- Holds a lamp head on its friction tilt joint and leads three 2 mm cores into it.
- Datum: the tilt axis z, with z = 0 at the middle of the friction ring (26.6 × 22.4 × 3.4 mm).
- An M6 × 1 screw comes along the axis from the far side and clamps with 540 N. A cap nut locks it at z = 14.
- The opposite half has a stop lug of 34°, between 5.8 and 10.5 mm radius, reaching 2.5 mm past the middle. At mid-travel it points straight away from the housing. Travel 105°.
- Head: a conical steel housing, 1 mm wall, its axis at right angles to the tilt axis and 59 mm away, at z = 7.25 mm. Outside radius there 37.5 mm, changing by 6 mm over 94 mm. It has a 9.8 mm wire hole, and a 4.2 mm hole 9.5 mm to either side along its axis.
- Wire sleeve: silicone, 6.6 × 5.6 mm and 15 mm long, wedged in this part's wire passage from 10 to 25 mm off the tilt axis. The cores slide in it as the head tilts.
- Load: 7.2 N m. Warm from a 100 W bulb.
- 3,000 needed yearly.

The joint to the thin housing should need no loose fasteners near the wires, so the part is die cast in zinc with two 4 mm rivets cast on. They pass through the 4.2 mm holes and are closed inside to 6 mm heads. If the two rivets alone take the moment, 7.2 N m over their 19 mm pitch is 380 N, or 30 MPa in each.

The foot is 27 mm long and 3 mm thick, and its face follows the housing's cone, so the sheet is backed all along. A collar of 9.6 mm stands through the wire hole and keeps the cores off the sheet's edge.

A 12 mm stalk, cored for the wires, joins the foot to a cup of 15 mm radius with the ring's recess. Two stops inside the cup meet the other half's lug at the ends of 105°.

The central boss is tapped M6 right through, 13.5 mm, so that the screw turns with the head and the cap nut can lock it.

The part in CadQuery (millimetres):

```python
"""Pivot head half."""

from math import cos, degrees, radians, sin, tan
import cadquery as cq

CUP_R, CUP_H, CUP_GAP = 15, 14, 0.5
CUP_MID = (CUP_GAP + CUP_H) / 2  # the parting line
ROOM_R, ROOM_H, BOSS_R = 11, 11, 5.5
DRAFT_OUT, DRAFT_IN = 1.5, 2.5
RING_D = 26.6
RING_H = 3.4
WIRE_BORE = 6.6
FOOT_L, FOOT_T, STALK_D, WEB = 27, 3, 12, 4
SWEEP_R = 26.5  # of the clearance cut below z = CUP_GAP, which takes nothing off this half
RIVET_D, RIVET_X, RIVET_HEAD_D, RIVET_HEAD_H = 4, 9.5, 6, 1.5  # cast-on rivets
COLLAR_D = 9.6  # guards the wires from the sheet's edge
TILT_RANGE = [-35, 70]
LUG_SPAN = 34
STOP_SPAN = 26
SCREW_D = 6
DECK_Z = 132
HOUSING_Z = 226
HOUSING_R = 39
HOUSING_TOP_R = 33
HOUSING_T = 1
PIVOT_R, PIVOT_Z = 59, 155


def slope(angle):
    return tan(radians(angle))


def turned(*outline):
    """A solid of revolution about z, from (radius, z) corners."""
    return cq.Workplane("XZ").polyline(outline).close().revolve(360, (0, 0, 0), (0, 1, 0))


def placed(body, plane):
    return cq.Workplane(obj=body.val().moved(plane.location))


def sector(inner, outer, start, span):
    """The four corners of a sector."""
    corners = [(inner, start), (outer, start), (outer, start + span), (inner, start + span)]
    return [(r * cos(radians(a)), r * sin(radians(a))) for r, a in corners]


def drafted(outline, thickness):
    """An outline of a pivot half, drafted both ways from the parting."""
    return (
        cq.Workplane("XY", origin=(0, 0, CUP_MID))
        .polyline(outline)
        .close()
        .extrude(thickness / 2, taper=DRAFT_OUT)
        .mirror("XY", (0, 0, CUP_MID), union=True)
        .faces("<Z or >Z")
        .edges()
        .fillet(1)
    )


def cup():
    rim = CUP_R - (CUP_H - CUP_MID) * slope(DRAFT_OUT)
    body = turned((0, CUP_GAP), (rim, CUP_GAP), (CUP_R, CUP_MID), (rim, CUP_H), (0, CUP_H))
    return body.faces(">Z").edges().fillet(2)


def cup_room(*ribs):
    """The ring's recess and the room for the wires round the screw's boss, crossed by ribs (start angle, span, height of their face)."""
    seat = RING_H / 2
    lean = (ROOM_H - seat) * slope(DRAFT_IN)
    room = turned(
        (0, -CUP_H), (SWEEP_R + CUP_H, -CUP_H), (SWEEP_R, CUP_GAP), (RING_D / 2 + 0.2, CUP_GAP), (RING_D / 2 + 0.15, seat), (ROOM_R, seat),
        (ROOM_R - lean, ROOM_H), (BOSS_R, ROOM_H), (BOSS_R - lean, CUP_GAP), (0, CUP_GAP),
    ).rotate((0, 0, 0), (0, 0, 1), 225)
    for start, span, z in ribs:
        rib = (
            cq.Workplane("XY", origin=(0, 0, ROOM_H))
            .polyline(sector(BOSS_R - 1.5, ROOM_R + 1, start, span))
            .close()
            .extrude(z - ROOM_H, taper=DRAFT_IN)
        )
        room = room.cut(rib)
    room = room.union(turned((ROOM_R - 0.2, CUP_GAP), (RING_D / 2, CUP_GAP), (RING_D / 2, seat), (ROOM_R - 0.1, seat)))  # the ring passes the ribs
    return room.faces(">Z").edges().fillet(0.8)


def cored_hole(diameter):
    """Two tapered pins that meet at the parting leave stock for the drill."""
    return turned((0, 0), (diameter / 2 - 0.3, 0), (diameter / 2 - 0.65, CUP_MID), (diameter / 2 - 0.3, CUP_H), (0, CUP_H))


HEAD_IN_HALF = cq.Plane(origin=(-PIVOT_Z, -PIVOT_R, CUP_MID), xDir=(0, -1, 0), normal=(1, 0, 0))
FOOT = cq.Plane(origin=(0, 0, CUP_MID), xDir=(1, 0, 0), normal=(0, -1, 0))  # z runs from the pivot into the housing


def housing_radius(z):
    return HOUSING_R - (HOUSING_R - HOUSING_TOP_R) * (z - DECK_Z) / (HOUSING_Z - DECK_Z)


def housing_cone(inset):
    cone = turned((0, DECK_Z), (HOUSING_R - inset, DECK_Z), (HOUSING_TOP_R - inset, HOUSING_Z), (0, HOUSING_Z))
    return placed(cone, HEAD_IN_HALF)


def foot_depth(x):
    return PIVOT_R - housing_radius(PIVOT_Z + x)


def foot_core():
    core = turned((0, 9), (WIRE_BORE / 2 - 0.3, 9), (WIRE_BORE / 2 + 0.1, foot_depth(0) + 3), (0, foot_depth(0) + 3))
    return placed(core, FOOT)


def head_half_casting():
    """Without its two rivets."""
    x, deep = FOOT_L / 2, foot_depth(0)
    back = [(end, FOOT_T - foot_depth(end)) for end in (x, -x)]
    swing = (TILT_RANGE[1] - TILT_RANGE[0] + LUG_SPAN) / 2 - degrees((ROOM_H + CUP_GAP) * slope(DRAFT_IN) / ROOM_R)
    stops = [(90 + swing, STOP_SPAN, CUP_GAP), (90 - swing - STOP_SPAN, STOP_SPAN, CUP_GAP)]
    foot = drafted([*back, (-x, -deep - 4), (x, -deep - 4)], CUP_H - CUP_GAP)
    web = drafted([(x - 0.5, 0), (0.5 - x, 0), (0.5 - x, -deep), (x - 0.5, -deep)], WEB)
    stalk = cq.Workplane(FOOT).circle(STALK_D / 2).extrude(deep)
    collar = turned((0, deep - 1), (COLLAR_D / 2, deep - 1), (COLLAR_D / 2 - 0.2, deep + 3), (0, deep + 3))
    return (
        cup()
        .union(foot)
        .union(web)
        .union(stalk)
        .cut(housing_cone(0))
        .union(placed(collar, FOOT))
        .cut(cup_room(*stops))
        .cut(foot_core())
        .cut(cored_hole(SCREW_D - 1))
    )


def rivets(diameter, length):
    """Two cylinders that start 1 mm deep in the foot."""
    return (
        cq.Workplane(FOOT)
        .pushPoints([(x, 0, foot_depth(x) - 1) for x in (-RIVET_X, RIVET_X)])
        .cylinder(length, diameter / 2, centered=(True, True, False))
    )


heads = rivets(RIVET_HEAD_D, 1 + HOUSING_T + RIVET_HEAD_H).intersect(housing_cone(HOUSING_T + 0.01))
half = (
    head_half_casting()
    .union(rivets(RIVET_D, 2 + HOUSING_T))
    .union(heads)
    .cut(cq.Workplane("XY").circle(SCREW_D / 2).extrude(CUP_H))
)

result = half
```
